This part is the common base of a grip valve and a vacuum switch on the flat floor of a wafer robot's moving drum, with the supply hose on its left and the hose to the paddle on its right, both on M5 elbows 8 mm wide. Two countersunk M3 x 10 screws hold it from below, through 4.5 mm of floor: one 20 mm to the right and 6 mm to the rear of the base's middle, the other diagonally opposite. The normally open valve is 16 x 15 mm and seals by a gasket over two ports 7 mm apart, with two M2 screws 10 mm apart across their line; the switch is 13 mm across, has an M5 thread and must read the paddle's side, and the free floor lies between a circuit board 11 mm behind the drum's axis and the wall at 57 mm radius. Supply is 80 kPa below ambient, and with four open pads on a line of 2 mm bore the switch must stay well short of its 60 kPa closing point; 100 a year, ISO class 3.

The switch must tell a held wafer from an empty paddle. I put the restriction in the base itself: the supply reaches the valve through a 1 mm hole of 0.79 mm², while the hole to the paddle is 2 mm wide, or 3.1 mm². With open pads most of the vacuum is lost across the small hole. I estimate 22 kPa at the switch, to be tested. Once a wafer seals the pads, the flow stops and the vacuum builds up.

The block is milled from 6061-T6, 56 x 20 x 14 mm. Two 2.5 mm ducts are drilled from its ends, where the elbows close them, so no plugs are needed. They stop 2.5 mm apart under the valve. The switch taps the right-hand duct, 25 mm from the valve's middle, which leaves 10.5 mm between the two bodies. The ducts lie 9 mm up and hold the elbows 5 mm off the floor.

The model, in FreeCAD:

```python
"""Vacuum block. The supply of -80 kPa draws through a restrictor, so the switch sees -22 with an empty paddle and trips only with -48 in the cups.
The origin is the middle of the block's underside, on the floor and 30 mm behind the drum's axis; x points right, y to the rear and z up."""

import math
import FreeCAD as App
import Part
from FreeCAD import Vector

UP = Vector(0, 0, 1)
DOWN = Vector(0, 0, -1)
LEFT = Vector(-1, 0, 0)
BACK = Vector(0, 1, 0)
BOTH = (-1, 1)
PITCH = {2: 0.4, 3: 0.5, 4: 0.7, 5: 0.8, 8: 1.25}
PORT_M = 5
PORT_L = 4
SOLE_RECESS = (110, 1.5)
FLOOR_T = 6
VACUUM_L, VACUUM_W, VACUUM_H, VACUUM_BORE_H, RESTRICTOR = 56, 20, 14, 9, 1
VALVE_X, VALVE_PORTS, VALVE_SPAN, VALVE_H, VACUUM_SWITCH_X, VACUUM_SCREW = -8, 7, 10, 12, 17, Vector(20, 6, 0)
DUCT_D = 2.5
PORT_D = 2


def pair(centre, way, span):
    return [centre + way * (side * span / 2) for side in BOTH]


# m, length, mouths, way, grip
VACUUM_SCREWS = (3, 10, [VACUUM_SCREW * s for s in BOTH], DOWN, FLOOR_T - SOLE_RECESS[1])
VALVE_AT = Vector(VALVE_X, 0, VACUUM_H)
VALVE_SCREWS = (2, 16, pair(VALVE_AT, BACK, VALVE_SPAN), UP, VALVE_H)


def bore(d, depth, start, way):
    return Part.makeCylinder(d / 2, depth, start, way)


def drill(d, depth, start, way):
    """A blind hole that ends in the drill's point."""
    return [bore(d, depth, start, way),
            Part.makeCone(d / 2, 0, 0.3 * d, start + way * depth, way)]


def thread(m, reach, start, way):
    """A blind tapped hole for a screw that goes in by reach."""
    depth = math.ceil(2 * (reach + 1.5 * PITCH[m])) / 2
    return [bore(m, depth, start, way)] + drill(m - PITCH[m], depth + 2 * PITCH[m], start, way)


def tapped(m, length, mouths, way, grip):
    """Holes for like screws. mouths: where they enter the tapped piece; way: toward the heads;
    grip: from the mouth to the head's seat."""
    holes = []
    for mouth in mouths:
        holes += thread(m, length - grip, mouth, way * -1)
    return holes


part = Part.makeBox(VACUUM_L, VACUUM_W, VACUUM_H, Vector(-VACUUM_L / 2, -VACUUM_W / 2, 0))

holes = []
for side, d in zip(BOTH, (RESTRICTOR, PORT_D)):  # supply from the left, paddle line to the right
    port, mouth = VALVE_X + side * VALVE_PORTS / 2, Vector(side * VACUUM_L / 2, 0, VACUUM_BORE_H)
    holes += thread(PORT_M, PORT_L, mouth, LEFT * side)
    holes += drill(DUCT_D, abs(mouth.x - port) + 1.5, mouth, LEFT * side)
    holes.append(bore(d, VACUUM_H - VACUUM_BORE_H, Vector(port, 0, VACUUM_H), DOWN))
holes += thread(PORT_M, 3, Vector(VACUUM_SWITCH_X, 0, VACUUM_H), DOWN)
holes += tapped(*VALVE_SCREWS)
holes += tapped(*VACUUM_SCREWS)

for hole in holes:
    part = part.cut(hole)

result = part.removeSplitter()
Part.show(result)
```
